Three identical pieces make the arms of a gear puller's yoke, and this is that piece. It joins a steel hub, 30 mm in diameter and 30 mm tall, and gives one cheek to each of two neighbouring arms.

The datum is the hub's axis, with the piece's middle pointing along +y. The arms' centre planes lie 60 degrees to either side of +y. The cheek faces toward the slots stand 5.6 mm from those planes. Each jaw pivots 30 mm from the axis, at the piece's mid-height and 2.5 mm below the hub's. Seen from above, the right cheek is crossed by an M8 bolt and the left one by a 12 mm sleeve. A 25 mm disc spring presses on the left cheek round the sleeve.

Each cheek normally takes 4.2 kN downward at the pivot, and the screw's twist can raise that to about 6 kN. The cheeks also guide the jaws sideways. We need 30,000 a year, for a cheap tool.

Strip standing on edge is a cheap way to carry this load. At 4 mm thick and 35 mm tall, a cheek sees 4.2 kN x 15 mm / 817 mm3 = 77 MPa at the hub's face, and about 110 MPa at 6 kN. S355 takes that easily, forms cold and welds to the hub.

At 30,000 a year a progressive die pays: it pierces, cuts and forms the plate. The saddle fits the hub, and the bends have a 6 mm inside radius. The pierced 8.4 mm bolt holes end about 6 mm clear of the bends, so forming doesn't pull them oval.

Both holes are pierced alike, so the plate is symmetric and can't be welded in the wrong way round. The left one is drilled out to 12.2 mm after welding, in line with its partner. The wings run to an arc 54 mm from the axis, which gives the jaw long guides. Their corners are rounded 2 mm. The plate is blackened with the yoke.

The model, in OpenSCAD:

```openscad
// Yoke plate.

$fn = 96;

PIVOT_R = 30;  // screw axis to each jaw pivot
BOLT_HOLE = 8.4;
SLEEVE_D = 12;
SLEEVE_L = 15.2;
SLEEVE_HOLE = SLEEVE_D + 0.2;  // in the left cheek and in the jaw's eye
YOKE_H = 35;
HUB_D = 30;
PLATE_T = 4;
BEND_R = 6;
CORNER_R = 2;
ARM_R = 54;  // screw axis to the arc that ends each wing
WING_ANGLE = 30;  // each wing from the plate's x axis
SLOT = SLEEVE_L - PLATE_T;  // welded to this within 0.2; the nut can close it only until the washer seats on the sleeve
CHEEK = SLOT / 2 + PLATE_T;
WRAP = 90 - WING_ANGLE - asin((CHEEK + BEND_R) / (HUB_D / 2 + PLATE_T + BEND_R));  // half the saddle

inner = HUB_D / 2;
outer = HUB_D / 2 + PLATE_T;
steps = 24;  // facets along each arc of the plate
eps = 0.01;

// Point at radius r about the screw axis, angle from the y axis.
function on_saddle(r, angle) = r * [sin(angle), cos(angle)];

// Point at radius r about the bend's centre, angle from the -y axis.
function on_bend(r, angle) =
    on_saddle(HUB_D / 2 + PLATE_T + BEND_R, WRAP) - on_saddle(r, angle);

// End of the straight that leaves the bend at radius r.
function wing_end(r) =
    on_bend(r, -WING_ANGLE) + ARM_R * [cos(WING_ANGLE), sin(WING_ANGLE)];

// Angle of the bend's i-th point, from the saddle to the wing.
function bend_angle(i) = WRAP - (WRAP + WING_ANGLE) * i / steps;

// half the saddle and one wing
module half_profile() {
    polygon(concat(
        [for (i = [0:steps]) on_saddle(inner, WRAP * i / steps)],
        [for (i = [1:steps]) on_bend(BEND_R + PLATE_T, bend_angle(i))],
        [wing_end(BEND_R + PLATE_T), wing_end(BEND_R)],
        [for (i = [steps:-1:0]) on_bend(BEND_R, bend_angle(i))],
        [for (i = [steps - 1:-1:0]) on_saddle(outer, WRAP * i / steps)]
    ));
}

// Extrudes a shape, drawn in the right wing's plane, from the screw axis out through the wing.
module through_wing() {
    rotate([90, 0, WING_ANGLE])
        translate([0, 0, -HUB_D])
            linear_extrude(HUB_D)
                children();
}

// Outline of a wing, seen square to it.
module side() {
    through_wing()
        offset(r = CORNER_R)
            offset(delta = -CORNER_R)
                intersection() {
                    circle(ARM_R, $fn = 360);
                    square([3 * ARM_R, YOKE_H], center = true);
                }
}

module pivot_hole(d) {
    through_wing()
        translate([PIVOT_R, 0])
            circle(d = d);
}

difference() {
    intersection() {
        linear_extrude(YOKE_H + 2 * eps, center = true) {
            half_profile();
            mirror([1, 0]) half_profile();
        }
        union() {
            side();
            mirror([1, 0, 0]) side();
        }
    }

    pivot_hole(BOLT_HOLE);

    // the left wing, on the nut's side of its slot, takes the sleeve
    mirror([1, 0, 0]) pivot_hole(SLEEVE_HOLE);
}
```
